Behind our trench cutter a steel hood catches the thrown soil and drops it back. Its rear sheet ends 55 mm above the ground, and stones fly out through that gap toward whoever stands behind. Close it with something that gives way to clods.

Heights are from the ground with the tool down, widths from the hood's middle. The rear sheet has four 9 mm holes at height 73, at 110 and 170 mm either side. A steel clamping strip covers heights 58 to 88. The hood's side walls are 196 mm either side, and end 15 mm above the ground.

The machine creeps forward at 0.36 km/h over a filled trench about 300 wide. Wet soil, fertilizer, frost and sun. 300 a year, plus spares.

It has to stop a stone, yet fold over a clod and drop back, so it is a hanging sheet of 5 mm rubber. A hinged steel plate would jam with clay.

The flap is 388 wide, which leaves 2 mm to each side wall. It is 98 high: level with the strip's top edge, and down to 10 mm below the ground line. That extra length keeps it dragging on the soil when the ground dips, and it smooths the fill a little.

Four 9 mm holes match the hood's, and the strip spreads the clamping so that the rubber doesn't tear at the bolts. The outline is a plain rectangle with 5 mm corners, laser-cut from sheet. It needs no mould, and a depot can cut a spare with a knife.

The model, in build123d:

```python
"""Flap. z counts up from the tool's pivot, which is 560 above the ground with the tool down; x from the hood's middle, y back from the rear sheet."""

import math
from build123d import *

CLEAR = {5: 5.5, 6: 6.6, 8: 9, 10: 11, 12: 13.5, 16: 17.5, 20: 22}  # ISO 273 clearance holes
HOOD_HALF = 200
HOOD_T = 4
FLAP_BOLTS = (-170, -110, 110, 170)
FLAP_Z = -487
FLAP_LOW = -570
FRONT = Plane.XZ


def face_of(edges):
    face = Face(Wire(edges))
    return face if face.normal_at().Z > 0 else -face


def outline(*points):
    """A face through points (u, v), or (u, v, radius) for a rounded corner."""
    corners = []
    for before, point, after in zip(points[-1:] + points[:-1], points, points[1:] + points[:1]):
        here, radius = Vector(*point[:2]), point[2] if len(point) > 2 else 0
        back, on = (Vector(*before[:2]) - here).normalized(), (Vector(*after[:2]) - here).normalized()
        half = math.radians(back.get_angle(on)) / 2
        corners.append((here + back * (radius / math.tan(half)), here + (back + on).normalized() * (radius / math.sin(half) - radius), here + on * (radius / math.tan(half))) if radius else (here,))
    arcs = [Edge.make_three_point_arc(*c) for c in corners if len(c) == 3]
    return face_of(arcs + [Edge.make_line(a[-1], b[0]) for a, b in zip(corners, corners[1:] + corners[:1]) if (a[-1] - b[0]).length > 1e-6])


def window(u0, u1, v0, v1, radius=0):
    return outline((u0, v0, radius), (u1, v0, radius), (u1, v1, radius), (u0, v1, radius))


def discs(centres, d):
    return [Pos(*c) * face_of([Edge.make_circle(d / 2)]) for c in centres]


def pad(plane, faces, low, high, mode=Mode.ADD):
    """Extrudes faces drawn on the plane, between two heights above it."""
    extrude([plane.offset(low) * f for f in (faces if isinstance(faces, list) else [faces])], amount=high - low, dir=plane.z_dir, mode=mode)


def lengthwise(faces, front, rear, mode=Mode.ADD):
    """Extrudes faces drawn in (x, z) from one y to another."""
    pad(FRONT, faces, -rear, -front, mode)


def cut(plane, faces, low=-2000, high=2000):
    pad(plane, faces, low, high, Mode.SUBTRACT)


HOOD_IN = HOOD_HALF - HOOD_T
low = FLAP_LOW
thickness = 5

with BuildPart() as plate:
    lengthwise(window(-HOOD_IN + 2, HOOD_IN - 2, low, FLAP_Z + 15, 5), 0, thickness)
    cut(FRONT, discs([(x, FLAP_Z) for x in FLAP_BOLTS], CLEAR[8]))

result = plate.part
```
